- Anchors one end of a gas spring that holds up a centrifuge's lid. Two stand on the cabinet's floor and two hang under the lid, all on flat steel sheet 2 mm thick.
- The spring's eye is 10 mm wide and turns on a shoulder screw with an M6 thread. The screw's axis is parallel to the sheet and 20 mm from it. The shoulder bears on the lug's outer face, so the spring pulls 5 mm outside that face.
- In normal use the spring pushes with 100 N. If the open lid is pushed back with 80 N at its edge, 485 mm from the hinge, the spring's end stop pulls with up to 290 N; on the floor that is straight away from the sheet.
- The lid's pair dips through slots in the cabinet. Stay within 22 mm to either side of the screw's axis, 34 mm from the sheet and 30 mm inward of the outer face. What stands more than 4 mm from the sheet enters the slot, and must stay within 11 mm inward of that face.
- 1,200 a year.

The pull of 290 N decides this bracket, not the spring's own 100 N. It acts beside the metal, so it tries to peel the foot off its sheet.

I bend an L from 3 mm DC01 steel, 40 mm wide, and spot-weld its foot down. If the welds hold it at the middle of the foot's flat, the pull is 22 mm away and bends a section of 40 x 3² / 6 = 60 mm³: 290 x 22 / 60 = 106 MPa. This steel yields from about 140. In 2 mm the same sum gives 240 MPa, and the foot could bend.

The foot is 28 mm long, which leaves 22 mm flat beside the bend for the welds and stays inside the room. The upright is 32 mm high, 12 mm beyond the screw's axis. Its free corners are rounded to 8 mm, so they pass the slot's edge more easily.

The hole is 6.2 mm: the M6 thread goes through, and the 8 mm shoulder stops on the face. One shape serves all four places.

The model, in CadQuery:

```python
"""Strut lug."""

import cadquery as cq

LUG_T = 3
LUG_W = 40
LUG_H = 20
LUG_EDGE = 12
LUG_FOOT = 28

result = (
    cq.Workplane("XZ")
    .polyline([
        (-LUG_FOOT, 0),
        (0, 0),
        (0, LUG_H + LUG_EDGE),
        (-LUG_T, LUG_H + LUG_EDGE),
        (-LUG_T, LUG_T),
        (-LUG_FOOT, LUG_T),
    ])
    .close()
    .extrude(LUG_W / 2, both=True)
    .edges("|Y and >X and <Z").fillet(2 * LUG_T)
    .edges(cq.selectors.NearestToPointSelector((-LUG_T, 0, LUG_T))).fillet(LUG_T)
    .edges("|X and >Z").fillet(8)
    .faces(">X").workplane(origin=(0, 0, LUG_H)).hole(6.2)
)
```
